- Turns a small hydraulic valve from a gearmotor whose axis may be up to 0.5 mm out of line in any direction.
- Heights are from the gearmotor's front boss. Its 3 mm shaft stands 2.6 mm high, with two flats 2 mm apart.
- The valve's stem begins 3.8 mm up. It has a cross slot 2.55 mm wide that ends 7.1 mm up. The stem is inside a ring of 5 mm bore, which limits any sideways movement there.
- Torque: 0.03 N m in use, 0.12 N m at a stall.
- The valve turns 110° to and fro all day, and its position matters, so there must be little backlash.
- Diameter up to 10 mm. No room for screws, and no access after assembly.
- 12,000 a year.

A rigid sleeve would press the shaft and stem sideways as soon as they were out of line. An Oldham disc slides instead: one way on the motor's flats, the other way in the stem's slot.

The disc is 7 mm across and 3.3 mm high. Its slot is 2.05 mm wide on the 2 mm flats, but 4 mm long for the 3 mm shaft, which gives 0.5 mm either way. The tongue on top stands at right angles to it, 2.5 mm wide and 3.2 mm long. That is short enough to slide 0.5 mm inside the 5 mm ring.

Acetal slides dry and moulds in one shot. At a stall the tongue is twisted at 120 N mm / (0.22 × 3.2 × 2.5² mm³) = 27 MPa, about half of acetal's shear strength.

Nothing fastens the coupler. It rests on the shaft's tip, with 0.2 mm left between disc and stem. Chamfers of 0.3 mm help it find both partners blind.

The model, in CadQuery:

```python
"""Coupler. An Oldham disc: its tongue slides along the slot in the stem of the valve's spool and its slot along the motor's two flats, so that it takes half a millimetre of offset any way.

z = 0 is the disc's underside, 0.3 mm above the gearmotor's boss; the tongue points up to the stem."""

import cadquery as cq

SPOOL_SLOT_W = 2.5
SPOOL_SLOT_PLAY = 0.05
SPOOL_SLOT_LEAD = 0.3
MOTOR_SHAFT = 3
MOTOR_FLAT = 2
COUPLER_D, COUPLER_H, COUPLER_SLOT, COUPLER_TONGUE_L, COUPLER_TONGUE_H, COUPLER_FLOAT = 7, 3.3, 2.3, 3.2, 3, 0.5

coupler = (
    cq.Workplane("XY")
    .circle(COUPLER_D / 2)
    .extrude(COUPLER_H, taper=1)
    .faces(">Z")
    .workplane(origin=(0, 0, COUPLER_H))
    .rect(COUPLER_TONGUE_L, SPOOL_SLOT_W)
    .extrude(COUPLER_TONGUE_H)
    .faces(">Z")
    .edges()
    .chamfer(SPOOL_SLOT_LEAD)
)

slot = (
    cq.Workplane("XY")
    .rect(MOTOR_FLAT + SPOOL_SLOT_PLAY, MOTOR_SHAFT + 2 * COUPLER_FLOAT)
    .extrude(COUPLER_SLOT)
)
coupler = coupler.cut(slot).faces("<Z").edges("%LINE").chamfer(SPOOL_SLOT_LEAD)

result = coupler
```
